One shaft carries the rotor and propeller of an underwater thruster. Distances run aft from the front bearing's front face.

- Two bearings, 6 bore × 5 wide, front faces at 0 and 80.5. The rear one takes 79 N of thrust either way.
- Rotor, 8 bore, from 10.5 to 54.5, with a 2 × 2 × 10 key at 32.5. A 2 mm balance ring of 8 bore lies at each end. All are bonded.
- Two rubber lip seals for a 6 mm shaft, between 89 and 98.7. The shaft is wet behind them.
- Thrust collar from 113.5 to 122: 5 mm bore, 60° conical seat opening forward to 6.2. Two M3 grub screws at 117.
- Propeller hub, 5.05 bore, from 122 to 143, driven by a 2 mm cross pin at 123.3. Washer to 144, then an M5 nut with room for 6 mm of thread.
- Torque 1.02 N m peak, about 4,000 rpm, sea water.
- 1,000 a year.

Sea water behind the seals calls for stainless, and cold-drawn 316 yields at 500 MPa. The peak torque puts roughly 64 MPa on the 5 mm section at the pin's hole.

Diameters fall away from a 9 mm body at 56.5 to 78.5. Rotor and front bearing go on from the front, and the rest from the rear. The body's front face stops the rotor group. An 8 mm shoulder and a circlip groove hold the rear bearing both ways, so one bearing takes all thrust.

316 cannot be hardened by heat, and lip seals would groove it. The seal track is ground to 5.93 mm and hard chromed to 5.98, which still lets the bearing slip over it. It ends in the cone that seats the collar and leads the seals' lips on.

The slender blank is turned a short length at a time close to the collet. Keyway, flats and cross hole are milled, then the journals are ground, with undercuts where the wheel runs out.

The model, in FreeCAD:

```python
"""Shaft. Its front end, at the front bearing's front face, is at z = 0; the *_AT constants count from a point 4 mm further forward."""

import math
import FreeCAD as App
import Part
from FreeCAD import Vector

LEAD = 0.5  # chamfer at each end of the shaft
BOND = 0.04  # play that retaining compound fills
STACK_L = 44
STACK_AT = 14.5
ROTOR_BORE = 8
RING_T = 2
KEY_W, KEY_L, KEYWAY_DEPTH = 2, 10, 1.2  # DIN 6885 A
KEY_AT = STACK_AT + STACK_L / 2
JOURNAL_D, JOURNAL_FIT = 6, 0.004  # ground to k5
BEARING_W = 5
FRONT_BEARING_AT, OUTPUT_BEARING_AT = 4, 84.5
CLIP_GROOVE_D = 5.7
CLIP_GROOVE_W = 0.8
RETAINER_AT = OUTPUT_BEARING_AT + BEARING_W
HUB_AT = 126
SLOT_L = 2.6
PIN_D = 2
PIN_AT = HUB_AT + SLOT_L / 2
COLLAR_L = 8.5
CONE_D, CONE_ANGLE = 6.2, 60  # the collar seats on a cone of the shaft, which also leads the seals' lips onto their track
GRUB = 3
GRUB_AT = 121
FLAT_DEPTH = 0.5  # the grub screws' seats
SHAFT_D, SHAFT_SLIP = 5, 0.02  # the bearing slips over the seal track, and the collar over the shaft
SHAFT_AT, SHAFT_END_AT, SHAFT_THREAD_L = FRONT_BEARING_AT, 154, 8
BODY_D, BODY_STEP_L = 9, 2  # between the rotor and the output bearing; its ends are their shoulders
UNDERCUT = 0.15  # lets the wheel run out at each shoulder
CHROME_T = 0.025  # hard chrome on the seal track, which is ground so much smaller
TRACK_D = JOURNAL_D - SHAFT_SLIP - 2 * CHROME_T
COLLAR_AT = HUB_AT - COLLAR_L


def half_section(*corners):
    """The half section through corners (r, z)."""
    points = [Vector(r, 0, z) for r, z in corners]
    return Part.Face(Part.makePolygon([*points, points[0]]))


def band(inner_d, outer_d, low, high):
    """The half section of a plain ring or groove."""
    return half_section((inner_d / 2, low), (outer_d / 2, low), (outer_d / 2, high), (inner_d / 2, high))


def cone_depth(d):
    """How far behind the collar's front face its seat has this diameter."""
    return (CONE_D - d) / 2 / math.tan(math.radians(CONE_ANGLE / 2))


def shaft_steps():
    """Diameter, start and end of the front journal, rotor seat, body, bearing's shoulder, output journal, seal track, and the seat of collar and hub."""
    journal, rotor_seat, hub_seat = JOURNAL_D + JOURNAL_FIT, ROTOR_BORE - BOND, SHAFT_D - SHAFT_SLIP
    front, body, step = FRONT_BEARING_AT + BEARING_W, STACK_AT + STACK_L + RING_T, OUTPUT_BEARING_AT - BODY_STEP_L
    steps = [(journal, SHAFT_AT, front), (rotor_seat, front, body), (BODY_D, body, step), (ROTOR_BORE, step, OUTPUT_BEARING_AT), (journal, OUTPUT_BEARING_AT, RETAINER_AT),
             (TRACK_D, RETAINER_AT, COLLAR_AT + cone_depth(TRACK_D)), (hub_seat, COLLAR_AT + cone_depth(hub_seat), SHAFT_END_AT - SHAFT_THREAD_L)]
    return [(d, start - SHAFT_AT, end - SHAFT_AT) for d, start, end in steps]


def shaft_grooves():
    """Diameter and start of the three undercuts and the circlip's groove."""
    front, rotor_seat, _, _, output, _, _ = shaft_steps()
    return [(JOURNAL_D - 2 * UNDERCUT, front[2] - CLIP_GROOVE_W), (ROTOR_BORE - 2 * UNDERCUT, rotor_seat[2] - CLIP_GROOVE_W), (JOURNAL_D - 2 * UNDERCUT, output[1]), (CLIP_GROOVE_D, output[2])]


end = SHAFT_END_AT - SHAFT_AT
outline = [(d / 2, z) for d, *ends in shaft_steps() for z in ends]
thread = [(SHAFT_D / 2, end - SHAFT_THREAD_L), (SHAFT_D / 2, end - LEAD), (SHAFT_D / 2 - LEAD, end)]
section = half_section((0, 0), (JOURNAL_D / 2 - LEAD, 0), (outline[0][0], LEAD), *outline[1:], *thread, (0, end))
shaft = section.revolve(Vector(0, 0, 0), Vector(0, 0, 1), 360)
for d, start in shaft_grooves():
    groove = band(d, BODY_D, start, start + CLIP_GROOVE_W).revolve(Vector(0, 0, 0), Vector(0, 0, 1), 360)
    shaft = shaft.cut(groove)

# keyway
x, y, z = ROTOR_BORE / 2 - KEYWAY_DEPTH, KEY_W / 2, KEY_AT - SHAFT_AT
straight = (KEY_L - KEY_W) / 2
a, b = Vector(x, -y, z - straight), Vector(x, -y, z + straight)
c, d = Vector(x, y, z + straight), Vector(x, y, z - straight)
slot = Part.Wire([
    Part.LineSegment(a, b).toShape(),
    Part.Arc(b, Vector(x, 0, z + KEY_L / 2), c).toShape(),
    Part.LineSegment(c, d).toShape(),
    Part.Arc(d, Vector(x, 0, z - KEY_L / 2), a).toShape(),
])
shaft = shaft.cut(Part.Face(slot).extrude(Vector(KEY_W, 0, 0)))

flat = SHAFT_D / 2 - FLAT_DEPTH
for x in (flat, -flat - 1):
    shaft = shaft.cut(Part.makeBox(1, SHAFT_D, GRUB, Vector(x, -SHAFT_D / 2, GRUB_AT - SHAFT_AT - GRUB / 2)))
shaft = shaft.cut(Part.makeCylinder(PIN_D / 2, 2 * SHAFT_D, Vector(-SHAFT_D, 0, PIN_AT - SHAFT_AT), Vector(1, 0, 0)))

result = shaft.removeSplitter()
Part.show(result)
```
